Stones and mud must be kept off the axle nuts of a tracked robot's wheels, and this part closes the well in which such a nut sits. Measured from the wheel's axis, the well is 38 mm across and opens into a flat-bottomed recess, 77 mm across at its floor and at least 3 mm deep, whose floor has four M4 threads, 8 mm deep, on a radius of 27 mm; the axle's end stays 2 mm below that floor. It sees splashes and knocks but no steady load, must come off with a hand key, and is needed 1,800 times a year.

A flat disc is enough, since the axle ends 2 mm below the recess floor. It is laser-cut from 2 mm aluminium 5052, which resists the wet and is anodised black. A domed cap would need a press tool and would stand out where stones strike.

The diameter is 76 mm, so it drops into the 77 mm recess with 0.5 mm all round at the floor, and its edge is sheltered. Its face lies 1 mm below the rim of the shallowest recess; only the screw heads stand proud.

Four 4.5 mm holes match the threads on the 27 mm radius. They leave 8.75 mm of metal to the edge, and lie outside the well, so the screws clamp the disc flat on the floor all round it.

The model, in CadQuery:

```python
"""Wheel cap."""

import cadquery as cq

CLEAR = {3: 3.4, 4: 4.5, 5: 5.5, 6: 6.6, 8: 9, 10: 11, 12: 13, 16: 16.5}

CAP_D = 76
CAP_T = 2

result = (
    cq.Workplane("XY")
    .circle(CAP_D / 2)
    .extrude(CAP_T)
    .faces(">Z")
    .workplane(origin=(0, 0, CAP_T))
    .polarArray(27, 0, 360, 4)
    .hole(CLEAR[4])
)
```
